Four identical cores in a row carry the magnets of a six-pole servo rotor, 63 mm long in all, on a shaft seat of 34.05 mm; that makes 8,000 a year. Each holds six arc magnets, 50° wide, 15.5 mm long and 3.45 mm thick, with an inner radius of 27.35 mm, and each row must stand 5° further round than the one before. A core passes up to 5 N m to the shaft at up to 3,300 rpm and closes the magnets' flux; the magnets are bonded on and wrapped, so nothing may stand higher than they do. At the rear end of the row, a ring offers two 4.5 mm holes at radius 22 mm for location.

Steel must carry the flux, and 8,000 alike pieces with small raised features suit pressing and sintering. Every feature lies along the press stroke; only the bore is turned afterwards.

- The body is 54.6 mm across and 15.75 mm long, a quarter of the row. A magnet has 0.25 mm of end play in that length.
- Six ribs, 1.2 mm high, fill the 10° gaps between magnets, less 0.2° a side. They place the magnets round the core. As the next core stands 5° on, its ribs also overlap the magnets' ends and stop them lengthways.
- Two pegs of 4 mm, 1.2 mm high, stand on the rear face at radius 22 mm, 5° round from two dimples in front. Plugged together, the cores set their own skew. The pegs taper by 15° for the die.
- The 34 mm bore is shrunk onto the seat with 0.05 mm, and a chamfer leads it on.

The part in CadQuery (millimetres):

```python
"""Rotor core."""

from math import cos, radians, sin, tan
import cadquery as cq

LEAD_IN = 0.5
CORE_SEAT_D = 34
SHEET = 0.35
SHEETS = 180
STACK_L = SHEET * SHEETS
SLOTS = 18
POLES = 6
SLOT_PITCH = 360 / SLOTS
CORE_D = 54.6
MAGNET_ARC = 50
MAGNET_ROWS = 4
CORE_L = STACK_L / MAGNET_ROWS
SKEW = SLOT_PITCH / MAGNET_ROWS
RIB_H, RIB_PLAY = 1.2, 0.2  # a rib fills each gap between the magnets, but for so many degrees a side
PEG_R = 22
PEG_D = 4
PEG_H = 1.2
PEG_DRAFT = 15
PEG_PLAY = 0.1


def polar(r, angle):
    return (r * cos(radians(angle)), r * sin(radians(angle)))


def rib():
    """The first magnet's seat runs from +X to MAGNET_ARC."""
    start, end = MAGNET_ARC + RIB_PLAY, 360 / POLES - RIB_PLAY
    inner, outer = CORE_D / 2 - RIB_H, CORE_D / 2 + RIB_H
    return (
        cq.Workplane("XY")
        .moveTo(*polar(inner, start))
        .lineTo(*polar(outer, start))
        .threePointArc(polar(outer, (start + end) / 2), polar(outer, end))
        .lineTo(*polar(inner, end))
        .close()
        .extrude(CORE_L)
    )


def pegs(d, height, angle, z=0):
    """Two drafted pegs, opposite each other."""
    peg = cq.Solid.makeCone(d / 2, d / 2 - height * tan(radians(PEG_DRAFT)), height)
    return (
        cq.Workplane("XY", origin=(0, 0, z))
        .polarArray(PEG_R, angle, 360, 2)
        .eachpoint(lambda loc: peg.moved(loc))
    )


core = (
    cq.Workplane("XY")
    .circle(CORE_D / 2)
    .circle(CORE_SEAT_D / 2)
    .extrude(CORE_L)
    .faces("<Z")
    .edges(cq.selectors.RadiusNthSelector(0))
    .chamfer(LEAD_IN)
)
for i in range(POLES):
    core = core.union(rib().rotate((0, 0, 0), (0, 0, 1), i * 360 / POLES))

# As pressed: pegs on its rear face, and their dimples in front.
core = core.union(pegs(PEG_D, PEG_H, SKEW, CORE_L))
core = core.cut(pegs(PEG_D + PEG_PLAY, PEG_H + 0.3, 0))

result = core
```
